- Job: carries the two links of a car's left hood hinge on the body. Datum: rear pivot A, x forward, y up, depth measured outboard from the body wall.
- Wall: M8 bolts with 24 mm washers at (-31.5, 0) and (33.5, 10). Allow 2 mm of adjustment each way. The piece must drop over the rear bolt when that is already started.
- Pivots: A (0, 0) and B (99.6, -8.7). Rivets with 8 mm tails; their 12 mm shoulders bear at 10.5 mm depth. The formed ends, 10.5 mm across and 2 mm high, must not touch the wall.
- Closing stop: the rear link's edge comes down at (-59, 20.5), between 11.6 and 15.6 mm depth, with about 430 N.
- Loads: 1.1 kN at A, up and rearward; 0.9 kN at B, down and forward.
- Room: 20 mm depth. With the hood shut, another bracket's lower edge runs from (0, 37) to (60, 27).
- Wet, salty surroundings. 100,000 a year.

The piece must lie flat on the wall yet hold its pivots 10.5 mm away from it. One 3 mm S355 strip does both: blanked, pressed, trimmed and pierced, with no welded spacers.

- **Seats:** pressed 7.5 mm deep, which with the 3 mm sheet puts the bearing faces at 10.5 mm. The 2 mm formed ends stay 5.5 mm clear of the wall. The flat at A is about 14 mm wide, enough for the 12 mm shoulder. Seat A runs out at the lower edge, and seat B takes the whole front end.
- **Fixings:** a 14 mm square hole gives the front bolt 3 mm each way. The rear slot is 16 mm wide and open below through a mouth of about 10 mm, so the bracket hangs on a started bolt.
- **Stop:** the narrow tail steps 12 mm outboard. Its 3 mm edge then lies at 12 to 15 mm depth, wholly within the link's thickness.
- **Coat:** bare S355 would rust in the salt, so the whole hinge is phosphated and electrocoated after riveting.

A 5.5 mm gauge hole sits near the front tip.

The model, in CadQuery:

```python
"""Body bracket. Its front face, z = 0, lies on the car's wall; depth outboard runs toward -z."""

import math
import cadquery as cq

AB = 100
AB_ANGLE = -5
BRACKET_T = 3
BEND_R = 4  # inside
SEAT_SLOPE = 55
SEAT_DEPTH = 7.5
TABLE, TABLE_H = 500, 30  # the block that forms are cut from reaches past every outline
TAIL_D = 8
BODY_OUTLINE = [(-66, 8.5, 3), (-58, 5, 10), (-52, 1.5, 10), (-44, -8.5, 12), (-38, -11.5, 2), (-35.5, -8, 1.5),
                (-39.5, -4.5, 4), (-39.5, 8, 4), (-23.5, 8, 4), (-23.5, -4, 4), (-26, -7.5, 3), (-25, -12.5, 4),
                (-4, -16.5, 60), (30, -18.5, 200), (123.5, -20, 12), (122, 7, 10), (68, 19.5, 200), (30, 27.5, 200),
                (-3, 30.5, 100), (-39, 23.5, 22), (-49.5, 13.5, 1.5), (-59.5, 21, 6), (-64.5, 21, 2.5)]
TAB_X, TAB_DEPTH, TAB_SLOPE = -51, 12, 65  # the tail steps into the rear link's plane and stops the bare hinge shut
SEAT_W, SEAT_L, SEAT_TOP, SEAT_B_X = 28.5, 70, 23, 78.5
SQUARE, SQUARE_R, SQUARE_AT = 14, 4, (33.5, 10)
GAUGE_D, BODY_GAUGE_AT = 5.5, (115, 0)


def polar(length, angle):
    return length * math.cos(math.radians(angle)), length * math.sin(math.radians(angle))


A, B = (0, 0), polar(AB, AB_ANGLE)


def rounded(plane, corners):
    """A closed line through corners (x, y, radius); radius 0 leaves a corner sharp."""
    line = cq.Workplane(plane)
    for i, (x, y, r) in enumerate(corners):
        corner = cq.Vector(x, y)
        back = (cq.Vector(*corners[i - 1][:2]) - corner).normalized()
        ahead = (cq.Vector(*corners[(i + 1) % len(corners)][:2]) - corner).normalized()
        half = back.getAngle(ahead) / 2
        start = corner + back * (r / math.tan(half))
        line = line.lineTo(start.x, start.y) if i else line.moveTo(start.x, start.y)
        if r:
            middle = corner + (back + ahead).normalized() * (r / math.sin(half) - r)
            end = corner + ahead * (r / math.tan(half))
            line = line.threePointArc((middle.x, middle.y), (end.x, end.y))
    return line.close()


def body_form(skin):
    """All that lies behind the body bracket's front face (skin 0) or its back face (skin = thickness)."""
    hollow, crown = BEND_R + skin, BEND_R + BRACKET_T - skin
    seat_grow = skin * math.tan(math.radians(SEAT_SLOPE / 2))
    tab_grow = skin * math.tan(math.radians(TAB_SLOPE / 2))
    tab_x, seat_b_x = TAB_X + tab_grow, SEAT_B_X - seat_grow
    tab_run = TAB_DEPTH / math.tan(math.radians(TAB_SLOPE))
    seat_run = SEAT_DEPTH / math.tan(math.radians(SEAT_SLOPE))

    # the block, stepped down at the tab and at seat B
    form = rounded("XZ", [
        (-TABLE / 2, -skin - TABLE_H, 0),
        (-TABLE / 2, -skin - TAB_DEPTH, 0),
        (tab_x - tab_run, -skin - TAB_DEPTH, hollow),
        (tab_x, -skin, crown),
        (seat_b_x, -skin, crown),
        (seat_b_x + seat_run, -skin - SEAT_DEPTH, hollow),
        (TABLE / 2, -skin - SEAT_DEPTH, 0),
        (TABLE / 2, -skin - TABLE_H, 0),
    ]).extrude(TABLE / 2, both=True)

    # seat A
    seat_a = (
        cq.Workplane("YX", origin=(0, SEAT_TOP - SEAT_L / 2, -skin))
        .slot2D(SEAT_L + 2 * seat_grow, SEAT_W + 2 * seat_grow)
        .extrude(SEAT_DEPTH, taper=90 - SEAT_SLOPE)
        .faces("<Z").edges().fillet(hollow)
    )
    rim = cq.selectors.BoxSelector((-SEAT_W, -SEAT_L, -skin - 0.1), (SEAT_W, SEAT_L, -skin + 0.1))
    return form.cut(seat_a).edges(rim).fillet(crown)


bracket = (
    rounded("XY", BODY_OUTLINE).extrude(-TABLE_H)
    .intersect(body_form(0))
    .cut(body_form(BRACKET_T))
)

pivots = cq.Workplane("XY").pushPoints([A, B]).circle(TAIL_D / 2).extrude(-TABLE_H)
gauge = cq.Workplane("XY").center(*BODY_GAUGE_AT).circle(GAUGE_D / 2).extrude(-TABLE_H)
# this hole and the open slot take the car's M8 bolts and 24 mm washers
square = (
    cq.Workplane("XY").center(*SQUARE_AT)
    .rect(SQUARE, SQUARE).extrude(-TABLE_H)
    .edges("|Z").fillet(SQUARE_R)
)

result = bracket.cut(pivots).cut(gauge).cut(square)
```
